This spectrophotometer cover keeps fingers from 230 V parts, and light and 5 ml spills out. Coordinates x, y, z are in mm from mid-width, front and bench.

- Steel base, 413 wide, floor top z 16.5: M4 threads in side flanges at y 36 and 306, z 27; floor holes at x -150, 0, 150, y 9. Rear connectors and vents, within x ±166 and below z 96, stay open.
- Sample well: rim 132 x 144 about (91, 103), z 127, walls 2.5; loaded from above. Behind it, under the lid's hinge, its drained gutter reaches up to the deck: 151 x 38.5 inside, y 175 to 213.5.
- Lid: 5 mm hinge rod, y 181, z 124; ears at x 38 and 144.
- Knob: 43 across, underside z 121, shaft at (-124, 118). Dial below, z 113, read at x -77; its screws, within 22 across, are reached from above.
- Keypad foil, 150 x 102, centred on x -102, sloping up 11 degrees from y 206; board behind.
- Clear panes, 1 thick, bonded in all round: 34 x 29 from below, where the dial is read; 84 x 46 under the foil, over display and lamps.
- Pull rod: 6 mm, x 79, z 32.

A hand leans on top with 50 N. Wiped with 70 % ethanol. 3,000 yearly.

It encloses mains, so I use flame-retardant ABS. Moulding gives lip, collar, lugs and bosses in one piece with 3 mm walls.

Spills decide the top. Round the well's mouth a 2 mm lip hangs to z 120, 7 mm below the rim and inside it, so drips land in the well. The knob stands in a dish 10 mm deep. The collar round its shaft rises to z 131, 1 mm above the deck, so a full dish runs over outward first. Its 24 mm bore lets a screwdriver reach the dial's screws.

On the right the deck rests on the well's rim. On the left three ribs, 17 mm deep, stiffen it. The longest spans 230 mm; alone under 50 N it would see 50 x 230 / 4 / 85 = 34 MPa, below ABS's yield of about 40, and the deck helps.

Pads 0.5 mm proud meet the base's flanges only at the side screws. Each hinge lug's bore is open upward in one third and downward in the others, so it needs no side core.

The model, in FreeCAD:

```python
"""Cover."""

import FreeCAD as App
import Part
from FreeCAD import Vector
from math import cos, radians, sin, tan


def polar(r, angle):
    return r * cos(radians(angle)), r * sin(radians(angle))


def rise(run, angle):
    return run * tan(radians(angle))


DRAFT, RIB_DRAFT = 1, 0.6
PILOT, BIG_PILOT = 2.3, 2.8  # for 2.9 and 3.5 thread-forming screws
SHEET = 1.5
WIDTH, DEPTH, RIM, TOP, WALL, EDGE_R = 420, 355, 15, 130, 3, 2.5
NOSE_R, FRONT_LEAN = 38, 4
SLOPE_Y, SLOPE, DECK_Y, CREST_Y, REAR_Z, CONSOLE_RIGHT = 206, 11, 239, 331, 120, 4
PANEL_X, KNOB = -102, (-124, 118)
RECESS_W, RECESS_D, RECESS_R, RECESS_Z, RECESS_LEAN = 110, 76, 13, 120, 15
WINDOW = (-77, KNOB[1])
WINDOW_W = 26
WINDOW_D = 21
KNOB_HOLE, COLLAR_TOP = 24, TOP + 1  # the dial's screws are reached through it; a full dish runs over before its collar does
GRIP_W, GRIP_Y, GRIP_Z = 46, 9.5, 100
ROD_X, ROD_Z, NOTCH_W, NOTCH_Y, NOTCH_Z = 79, 32, 32, 9, 43
SIDE_SCREW_Y, SIDE_SCREW_Z = (36, 306), 27
FRONT_SCREWS, FRONT_BOSS_H = [(x, 9) for x in (-150, 0, 150)], 14
REAR_OPENING_W, REAR_OPENING_Z = 370, 110
SIDE_HOLE, SIDE_PAD, SIDE_PAD_W = 5.2, 0.5, 16  # the cover meets the base's flanges only at its screws
RIB_T, RIB_H, RIBS = 2, 17, [(-207, 23, 51, 51), (-207, 12, 195, 195), (-18, -18, 51, 172)]
MOUTH_W, MOUTH_D, DRIP_T, DRIP_Z = 122, 134, 2, 120
CONSOLE = App.Placement(Vector(PANEL_X, SLOPE_Y, TOP), App.Rotation(Vector(1, 0, 0), SLOPE))
OVERLAY, OVERLAY_W, OVERLAY_H, OVERLAY_T = (0, 65), 150, 102, 0.254  # stock foil of 0.010 inch; each key lies just over its switch
LCD, VIEW_W, VIEW_H = (0, 78), 60, 31
PANE = (-6, 80)
PANE_W = 84
PANE_H = 46
PANE_T = 1
KEYS = [(36 * (i - 1.5), 27) for i in range(4)]
KEY_A = 11
KEY_B = 8
KEY_FLANK = 0.6
MODE_LAMPS = [(-41.5, 71.5 + 8.7 * i) for i in range(4)]
PANEL_SCREWS, PANEL_DEPTH, PANEL_PILOT = [(-36, 12), (36, 12), (-66, 104), (66, 104)], 9.8, 7
LID_X = 91
LID_W = 148
SLOT_Y = (175.2, 194.3)
HINGE_Y = 181
HINGE_Z = 124
HINGE_SEAT = 5.25
KNUCKLE_R = 5.2
LUG_X = 62.7
LUG_W = 15
BEAM_Y = 103
FLOOR = RIM + SHEET
PULL_D = 6


def on_console(point, depth=0):
    return CONSOLE * App.Placement(Vector(point[0], point[1], -depth), App.Rotation())


def middle(x0, x1, y0, y1):
    return Vector((x0 + x1) / 2, (y0 + y1) / 2, 0)


def rounded_rectangle(w, d, r, z):
    """The outline of a rectangle at height z, its corners rounded by r."""
    x, y = w / 2, d / 2
    arcs = [Part.makeCircle(r, Vector(sx * (x - r), sy * (y - r), z), Vector(0, 0, 1), start, start + 90)
            for sx, sy, start in ((1, 1, 0), (-1, 1, 90), (-1, -1, 180), (1, -1, 270))]
    edges = []
    for arc, following in zip(arcs, arcs[1:] + arcs[:1]):
        edges += [arc, Part.LineSegment(arc.Vertexes[-1].Point, following.Vertexes[0].Point).toShape()]
    return Part.Wire(edges)


def pad(w, d, r, z0, z1, draft=DRAFT):
    """A block from z0 to z1 that narrows by its draft on the way."""
    h = abs(z1 - z0)
    t = rise(h, draft)
    if r:
        return Part.makeLoft([rounded_rectangle(w, d, r, z0), rounded_rectangle(w - 2 * t, d - 2 * t, r - t, z1)], True, True)
    x, y = w / 2, d / 2
    block = Part.makeWedge(-x, 0, -y, t - y, t - x, x, h, y, y - t, x - t)  # narrows along +y
    return block.rotated(Vector(0, 0, 0), Vector(1, 0, 0), 90 if z1 > z0 else -90).translated(Vector(0, 0, z0))


def post(d, z0, z1, draft=RIB_DRAFT):
    """A round boss or core pin from its root at z0 to its tip at z1, where it is d across."""
    return Part.makeCone(d / 2 + rise(abs(z1 - z0), draft), d / 2, abs(z1 - z0), Vector(0, 0, z0), Vector(0, 0, z1 - z0))


def side_profile(crest, inset):
    """The outline of the cover from the side, less inset all round."""
    points = [Vector(-WIDTH, y, z) for y, z in (
        (-rise(RIM, FRONT_LEAN), 0), (DEPTH + rise(RIM, DRAFT), 0), (DEPTH - rise(REAR_Z - RIM, DRAFT), REAR_Z),
        (crest, TOP + rise(crest - SLOPE_Y, SLOPE)), (SLOPE_Y, TOP), (rise(TOP - RIM, FRONT_LEAN), TOP))]
    inward = [Vector(1, 0, 0).cross(b - a).normalize() for a, b in zip(points, points[1:] + points[:1])]

    def corner(i, distance):
        return points[i] + (inward[i - 1] + inward[i]) * (distance / (1 + inward[i - 1].dot(inward[i])))

    centre, r = corner(5, NOSE_R), NOSE_R - inset
    start, end = centre - inward[4] * r, centre - inward[5] * r
    nose = Part.Arc(start, centre - (inward[4] + inward[5]).normalize() * r, end).toShape()
    return Part.Wire(Part.makePolygon([end] + [corner(i, inset) for i in range(5)] + [start]).Edges + [nose])


def envelope(inset):
    """The cover's outer form, less inset all round: a deck across the width and the console on its left."""
    forms = []
    for crest, right in ((DECK_Y, WIDTH / 2), (CREST_Y, CONSOLE_RIGHT + rise(TOP - RIM, DRAFT))):
        form = Part.Face(side_profile(crest, inset)).extrude(Vector(2 * WIDTH, 0, 0))
        block = pad(right + WIDTH / 2 - 2 * inset, 2 * DEPTH, 0, RIM, 2 * TOP)
        forms.append(form.common(block.translated(Vector((right - WIDTH / 2) / 2, DEPTH / 2, 0))))
    return forms[0].fuse(forms[1]).removeSplitter()


def hollows(grow=0):
    """The dish round the knob, and the scoop under the lid's front edge."""
    return [pad(RECESS_W + 2 * grow, RECESS_D + 2 * grow, RECESS_R + grow, TOP, RECESS_Z - grow, RECESS_LEAN).translated(Vector(PANEL_X, KNOB[1], 0)),
            pad(GRIP_W + 2 * grow, 2 * (GRIP_Y + grow), 3 + grow, TOP, GRIP_Z - grow).translated(Vector(LID_X, 0, 0))]


def rod_notch(grow=0):
    return pad(NOTCH_W + 2 * grow, 2 * (NOTCH_Y + grow), 3 + grow, RIM, NOTCH_Z + grow).translated(Vector(ROD_X, 0, 0))


def wall_openings():
    """The slot for the pull rod, and the opening that leaves the base's rear panel free."""
    openings = []
    for x, y, w, z, r in ((ROD_X, NOTCH_Y, PULL_D + 2, ROD_Z + 4, 3), (0, DEPTH, REAR_OPENING_W, REAR_OPENING_Z, 5)):
        top = w / 2 - rise(z - RIM, DRAFT)
        corners = [Vector(x + dx, y - 7, h) for dx, h in ((-w / 2, RIM), (w / 2, RIM), (top, z), (-top, z), (-w / 2, RIM))]
        opening = Part.Face(Part.makePolygon(corners)).extrude(Vector(0, 14, 0))
        upper = [e for e in opening.Edges if e.CenterOfMass.z > z - 0.01 and abs(e.CenterOfMass.y - y) < 0.01]
        openings.append(opening.makeFillet(r, upper))
    return openings


def side_pads():
    inside = pad(WIDTH - 2 * (WALL + SIDE_PAD), 2 * DEPTH, 0, RIM, 2 * TOP)
    return [pad(2 * WIDTH, SIDE_PAD_W + 4, 0, 2 * TOP, RIM, RIB_DRAFT).translated(Vector(0, y, 0)).cut(inside) for y in SIDE_SCREW_Y]


def mouth(grow):
    return pad(MOUTH_W + 2 * grow, MOUTH_D + 2 * grow, 1.5 + grow, TOP, DRIP_Z).translated(Vector(LID_X, BEAM_Y, 0))


def hinge_lug(x):
    deck = TOP - HINGE_Z
    shoulder = Vector(0, *polar(KNUCKLE_R, 55))
    way = (Vector(0, 0, deck) - shoulder).normalize()
    leave = shoulder - way * (2 * shoulder.dot(way))  # where the flank leaves the knuckle
    back = Vector(0, -KNUCKLE_R, 0)
    flank = Part.makePolygon([leave, Vector(0, 0, deck), Vector(0, -8, deck), Vector(0, -8, deck - WALL), Vector(0, -KNUCKLE_R - 0.1, deck - WALL), back])
    knuckle = Part.Arc(back, Vector(0, 0, -KNUCKLE_R), leave).toShape()
    lug = Part.Face(Part.Wire(flank.Edges + [knuckle])).extrude(Vector(LUG_W, 0, 0))
    return lug.translated(Vector(x - LUG_W / 2, HINGE_Y, HINGE_Z))


def hinge_seat(x, way):
    """A third of a lug's bore, open up or down so that the mould forms it."""
    r = HINGE_SEAT / 2
    wide = r + rise(7, DRAFT)
    flanks = Part.makePolygon([Vector(0, r, 0), Vector(0, wide, way * 7), Vector(0, -wide, way * 7), Vector(0, -r, 0)])
    bore = Part.Arc(Vector(0, -r, 0), Vector(0, 0, -way * r), Vector(0, r, 0)).toShape()
    seat = Part.Face(Part.Wire(flanks.Edges + [bore])).extrude(Vector(LUG_W / 3, 0, 0))
    return seat.translated(Vector(x - LUG_W / 6, HINGE_Y, HINGE_Z))


def hinge_seats(way):
    return [hinge_seat(LID_X + side * LUG_X + third * LUG_W / 3, way) for side in (-1, 1) for third in ((0,) if way > 0 else (-1, 1))]


def make_cover():
    cover = envelope(0)
    faces = sorted(cover.Faces, key=lambda f: f.CenterOfMass.x)
    cover = cover.makeFillet(EDGE_R, [e for x in (0, -1) for e in faces[x].Edges if e.CenterOfMass.z > RIM + 1])
    # the drip lip hangs inside the well, whose rim carries the deck
    cavity = envelope(WALL).cut([*hollows(WALL), rod_notch(WALL), *side_pads(), mouth(DRIP_T)])
    cover = cover.cut(cavity)
    cover = cover.cut([*hollows(), rod_notch(), *wall_openings()])
    dish = [e for e in cover.Edges if abs(e.CenterOfMass.x - PANEL_X) < RECESS_W / 2 + 0.1 and abs(e.CenterOfMass.y - KNOB[1]) < RECESS_D / 2 + 0.1]
    cover = cover.makeFillet(3, [e for e in dish if min(abs(e.CenterOfMass.z - z) for z in (TOP, RECESS_Z)) < 0.01])

    knob = Vector(KNOB[0], KNOB[1], 0)
    cover = cover.fuse(post(KNOB_HOLE + 4, RECESS_Z, COLLAR_TOP).translated(knob)).removeSplitter()
    cover = cover.cut(post(KNOB_HOLE, RECESS_Z - WALL, COLLAR_TOP).translated(knob))
    window = Part.Face(rounded_rectangle(WINDOW_W, WINDOW_D, 1, RECESS_Z)).extrude(Vector(0, 0, -WALL))
    cover = cover.cut(window.translated(Vector(WINDOW[0], WINDOW[1], 0)))

    for x0, x1, y0, y1 in RIBS:
        rib = pad(x1 - x0 or RIB_T, y1 - y0 or RIB_T, 0, TOP - WALL, TOP - WALL - RIB_H, RIB_DRAFT)
        cover = cover.fuse(rib.translated(middle(x0, x1, y0, y1))).removeSplitter()
    cover = cover.cut(mouth(0))

    # slot for the lid's hinge, over the well's gutter
    slot_w = LID_W + 0.4
    cover = cover.cut(Part.makeBox(slot_w, SLOT_Y[1] - SLOT_Y[0], WALL, Vector(LID_X - slot_w / 2, SLOT_Y[0], TOP - WALL)))
    for side in (-1, 1):  # hinge lugs
        cover = cover.fuse(hinge_lug(LID_X + side * LUG_X)).removeSplitter()
    cover = cover.cut(hinge_seats(1) + hinge_seats(-1))

    overlay = pad(OVERLAY_W + 0.8, OVERLAY_H + 0.8, 3.4, 0, -OVERLAY_T, 15)
    cover = cover.cut(overlay.transformed(on_console(OVERLAY).toMatrix()))
    pane = pad(PANE_W + 1.2, PANE_H + 1.2, 1.6, 0, -OVERLAY_T - PANE_T, 15)
    cover = cover.cut(pane.transformed(on_console(PANE).toMatrix()))

    view = rounded_rectangle(VIEW_W + 2, VIEW_H + 2, 1, 0)
    key = Part.Wire(Part.Ellipse(Vector(0, 0, 0), KEY_A - KEY_FLANK, KEY_B - KEY_FLANK).toShape())
    lamp = Part.Wire(Part.makeCircle(2.2))
    lights = []
    for outline, points, depth in ((view, [LCD], 2), (key, KEYS, 1.5), (lamp, MODE_LAMPS, 2)):
        for point in points:
            spot = on_console(point, depth).Base
            lights.append(Part.Face(outline).extrude(Vector(0, 0, 30)).translated(Vector(spot.x, spot.y, TOP - WALL)))
    cover = cover.cut(lights)

    # bosses for the panel board
    below = Part.makeBox(200, 150, 10, Vector(-100, -10, -PANEL_DEPTH - 10)).transformed(CONSOLE.toMatrix())
    bosses = [post(6.5, PANEL_DEPTH - 1.8, -2, DRAFT).translated(on_console(screw, PANEL_DEPTH).Base).cut(below) for screw in PANEL_SCREWS]
    cover = cover.fuse(bosses).removeSplitter()
    cover = cover.cut([Part.makeCylinder(PILOT / 2, PANEL_PILOT).transformed(on_console(screw, PANEL_DEPTH).toMatrix()) for screw in PANEL_SCREWS])

    for x, y in FRONT_SCREWS:
        boss = post(7.5, FLOOR + FRONT_BOSS_H, FLOOR).translated(Vector(x, y, 0))
        web = pad(2.4, 4, 0, FLOOR + FRONT_BOSS_H, FLOOR, RIB_DRAFT).translated(Vector(x, y - 4.5, 0))
        cover = cover.fuse([boss, web]).removeSplitter()
        cover = cover.cut(post(BIG_PILOT - 0.1, FLOOR, FLOOR + FRONT_BOSS_H).translated(Vector(x, y, 0)))

    cover = cover.cut([Part.makeCylinder(SIDE_HOLE / 2, 4 * WALL, Vector(x - 2 * WALL, y, SIDE_SCREW_Z), Vector(1, 0, 0))
                       for x in (-WIDTH / 2, WIDTH / 2) for y in SIDE_SCREW_Y])
    return cover


result = make_cover()
Part.show(result)
```
